A band saw has two identical hand cranks on its right side. One raises the blade guide, the other tightens the drive belt. This part is the wheel that joins the hub to the handle. Heights are from the hub's inner end.

- The steel hub is 16 mm in diameter and 28 mm long. A 3 mm pin is driven across it at a height of 8 mm, after the wheel is on.
- The handle screws into a knurled M6 steel insert, 10 mm in diameter and 16 mm long, parallel to the hub and 44 mm from its axis.
- The housing's wall may lie right at the hub's inner end, and fingers need room between wheel and wall.
- Another knob leaves a radius of 80 mm free.
- Turning takes less than 10 N at the handle, by estimate.
- It is gripped by hand in dusty rooms.
- Two per saw, 3,000 a year.

At 3,000 a year, moulding the wheel straight over its hub and handle insert saves fitting either afterwards. Bakelite is stiff and hardly creeps away from the steel. But the hub as drawn is smooth, so only the bakelite's shrinkage keeps the wheel from turning on it or coming off, and 10 N at the handle pulls with 10 x 44 / 8 = 55 N at the hub's surface. So before the wheel is made, the hub must get a diamond knurl of 1 mm pitch from 18 to 26 mm, inside the moulding, and 16 mm across its tips; the hub's designer is asked for it. The bakelite fills it, which holds the wheel both round the hub and along it.

The rim is a 13 mm round section, 109 mm across outside, so the wheel can be gripped all round as well as by its handle. Its middle lies 22 mm from the hub's inner end. That leaves 15 mm behind the rim for fingers.

Only the outer 12 mm of the hub is moulded in. The pin's hole at 8 mm stays open, and the pin can be driven in under the rim, which starts at 15.5 mm.

Three spokes of 12 x 7 mm carry the rim. One runs straight to the handle's boss, so the push reaches the hub directly. There is about 7 mm of bakelite round the hub and 3.5 mm round the insert, whose boss merges into spoke and rim.

CAD program (OpenSCAD, mm):

```openscad
// Crank wheel.

$fn = 96;

CRANK_R = 48;
CRANK_RIM = 13;
CRANK_MID = 22;
CRANK_THROW = 44;
CRANK_HUB = [8, 16, 28];
CRANK_INSERT = [6, 10, 16];

// Points of an arc about c, from angle a to angle b in n steps
function arc(c, r, a, b, n) =
    [for (k = [0 : n]) let (t = a + (b - a) * k / n) c + r * [cos(t), sin(t)]];

module drill(x, d) {
    translate([x, 0, 0])
        cylinder(d = d, h = 2 * CRANK_MID);
}

// Barrel of radius r at its ends, 0.5 fuller at the middle, with rounded edges
module boss(x, r, half) {
    bulge = 0.5;
    edge_r = 1;
    belly_r = 10;
    slope = atan(bulge / half);
    edge_x = r - edge_r * (1 - sin(slope)) / cos(slope);
    belly_x = r + bulge - belly_r / cos(slope);

    translate([x, 0, CRANK_MID])
        rotate_extrude()
            polygon(concat(
                [[0, -half]],
                arc([edge_x, edge_r - half], edge_r, -90, -slope, 12),
                arc([belly_x, 0], belly_r, -slope, slope, 6),
                arc([edge_x, half - edge_r], edge_r, slope, 90, 12),
                [[0, half]]
            ));
}

module spoke(rim) {
    translate([10, 0, CRANK_MID])
        rotate([90, 0, 90])
            linear_extrude(rim - 11)
                hull()
                    for (x = [-2.5, 2.5])
                        translate([x, 0])
                            circle(d = 7, $fn = 48);
}

// Moulded over its steel hub and the handle's threaded insert.
module crank_wheel(rim, throw) {
    difference() {
        union() {
            translate([0, 0, CRANK_MID])
                rotate_extrude($fn = 144)
                    translate([rim, 0])
                        circle(d = CRANK_RIM, $fn = 48);

            for (a = [0, 120, 240])
                rotate([0, 0, a])
                    spoke(rim);

            boss(0, CRANK_HUB[1] / 2 + 7, CRANK_HUB[2] - CRANK_MID);
            boss(throw, CRANK_INSERT[1] / 2 + 3.5, CRANK_INSERT[2] / 2);
        }
        drill(0, CRANK_HUB[1]);  // across the tips of the hub's knurl, which the bakelite fills
        drill(throw, CRANK_INSERT[1]);
    }
}

crank_wheel(CRANK_R, CRANK_THROW);
```
